Carry a 6 kg battery, 170 × 220 mm, under a drone. The tray lies on two cross tubes. An aluminium channel under it, bonded to the tubes, carries the spray lance's clamps; their bolts go up through channel and tray and are tightened on top. One per aircraft, 50 a year.

Datum: tray centre, y to the rear. M3 screws to the tubes stand at x = ±104 and ±120, y = ±62. The battery's stops are screwed on with M3 at (±92, -104), (±92, 88) and (±30, -125). M5 bolts of the lance clamps come up at y = -235 and y = 172, on the centre line.

Joints on the legs begin at x = ±138, at the tray's level. A rubber trim adds 1.5 mm round the edge, and the battery's strap goes round the tray. Crews handle it with wet gloves, near cleaning chemicals.

The tray is a flat plate with holes, so it is laser-cut in one go from 1.9 mm 6061-T6 and anodised. The screws stand outside the battery's footprint, so their heads do not lift it.

The leg joints set the width: 272 mm plus two trims of 1.5 mm makes 275 mm, within the 276 mm between them. The front clamp at y = -235 sets the length; 520 mm leaves 25 mm of plate ahead of its bolt. The ends are half ellipses, which drop corners that carry nothing and let the rubber trim run round without a kink.

Holes are 3.4 mm for M3 and 5.5 mm for M5. There is also a 76 mm opening in the middle.

The plate weighs about 115,100 mm² × 1.9 mm × 0.0027 g/mm³ = 590 g. Carbon laminate would be lighter, but our shop cannot cut it.

CAD program (CadQuery, mm):

```python
"""Tray."""

import cadquery as cq

CLEAR_M3 = 3.4
CLEAR_M5 = 5.5
LEG_Y = 62
TRAY_T = 1.9
TRAY_HALF_W = 136
TRAY_HALF_L = 260
TRAY_STRAIGHT = 75
TRAY_HOLE_D = 76
TRAY_SCREW_X = (104, 120)
SIDE_STOP_X = 92
SIDE_STOP_Y = -8
SIDE_STOP_HOLE = 96
FRONT_STOP_Y = -125
FRONT_STOP_HOLE = 30
LANCE_CLAMP_Y = (-235, 172)

CROSS_HOLES = [side * x for side in (-1, 1) for x in TRAY_SCREW_X]


def tray_plan(grow):
    half_w = TRAY_HALF_W + grow
    end_l = TRAY_HALF_L - TRAY_STRAIGHT + grow
    return (
        cq.Workplane("XY")
        .moveTo(half_w, -TRAY_STRAIGHT)
        .lineTo(half_w, TRAY_STRAIGHT)
        .ellipseArc(half_w, end_l, 0, 90)
        .ellipseArc(half_w, end_l, 90, 180)
        .lineTo(-half_w, -TRAY_STRAIGHT)
        .ellipseArc(half_w, end_l, 180, 270)
        .ellipseArc(half_w, end_l, 270, 360)
        .close()
    )


STOP_SCREW_AT = [(s * SIDE_STOP_X, SIDE_STOP_Y + t * SIDE_STOP_HOLE) for s in (-1, 1) for t in (-1, 1)] + [(s * FRONT_STOP_HOLE, FRONT_STOP_Y) for s in (-1, 1)]
TRAY_SCREW_AT = [(x, y) for y in (-LEG_Y, LEG_Y) for x in CROSS_HOLES]
TRAY_HOLES = {CLEAR_M3: STOP_SCREW_AT + TRAY_SCREW_AT, CLEAR_M5: [(0, y) for y in LANCE_CLAMP_Y]}


def make_tray():
    tray = tray_plan(0).extrude(TRAY_T)
    for d, places in {**TRAY_HOLES, TRAY_HOLE_D: [(0, 0)]}.items():
        tray = tray.cut(cq.Workplane("XY").pushPoints(places).circle(d / 2).extrude(TRAY_T))
    return tray


result = make_tray()
```
